- Ties one end of a rover's balancing lever to the suspension arm below. Two stand side by side at each end of the lever.
- Datum: centre of the upper joint; the lower joint is 110 mm straight below.
- Joints: spherical bearings whose outer rings are 16 mm across and 5 mm wide, on the link's mid-plane.
- Motion: leans up to 18° out of its own plane.
- Neighbours: the twin link's mid-plane is 18.5 mm away; the lever's nearest face is 14 mm away on the other side.
- Load: 135 N push or pull in a landing; 270 N if the twin goes slack.
- The lower end hangs near the ground, among stones and sand.
- Quantity: 40 a year.

Strength hardly matters here: a 7 × 6 mm bar has about 39 mm² with rounded edges, so 270 N gives about 7 MPa. The bearings and knocks from stones set the sizes.

The link is 6 mm thick, so each 5 mm ring sits 0.5 mm below both faces. Eyes of 11.5 mm radius leave 3.5 mm round a 16 mm seat, bored 0.03 mm under size for a press fit. At 18° of lean an eye reaches 11.5 × sin 18° + 3 × cos 18° = 6.4 mm from the middle, well short of the lever at 14 mm.

A threaded rod with bought rod ends could be adjusted, but could also be set wrongly. I mill the link from 6061 flat bar and bore both seats in one holding, so the 110 mm repeats. Radii of 10 mm lead into the eyes, and 2 mm edges don't catch or chip on stones.

CAD program (CadQuery, mm):

```python
"""Link, lying flat along X. The origin is midway between the joints, on one face: the upper joint's centre, the brief's datum, is at (55, 0, 3), and the lower one's at (-55, 0, 3)."""

import math

import cadquery as cq

PRESS = 0.03
RACE_D = 16
EDGE_R = 2
LINK_L, LINK_T, LINK_W, EYE_R, LINK_BLEND = 110, 6, 7, 11.5, 10
RACE_SEAT_D = RACE_D - PRESS


def link_outline():
    # Each blend is tangent to the bar's side at bar_x and to the eye at (eye_x, eye_y).
    half_w = LINK_W / 2
    blend_y = half_w + LINK_BLEND
    reach = EYE_R + LINK_BLEND
    blend_dx = math.sqrt(reach**2 - blend_y**2)
    bar_x = LINK_L / 2 - blend_dx
    eye_x = LINK_L / 2 - blend_dx * EYE_R / reach
    eye_y = blend_y * EYE_R / reach
    end_x = LINK_L / 2 + EYE_R
    return (
        cq.Workplane("XY")
        .moveTo(-bar_x, half_w)
        .lineTo(bar_x, half_w)
        .tangentArcPoint((eye_x, eye_y), relative=False)
        .threePointArc((end_x, 0), (eye_x, -eye_y))
        .tangentArcPoint((bar_x, -half_w), relative=False)
        .lineTo(-bar_x, -half_w)
        .tangentArcPoint((-eye_x, -eye_y), relative=False)
        .threePointArc((-end_x, 0), (-eye_x, eye_y))
        .tangentArcPoint((-bar_x, half_w), relative=False)
        .close()
    )


link = (
    link_outline()
    .extrude(LINK_T)
    .faces("<Z or >Z")
    .edges()
    .fillet(EDGE_R)
    .faces(">Z")
    .workplane(origin=(0, 0, LINK_T))
    .pushPoints([(LINK_L / 2, 0), (-LINK_L / 2, 0)])
    .cskHole(RACE_SEAT_D, RACE_D + 2 * 0.3, 90)
)

result = link
```
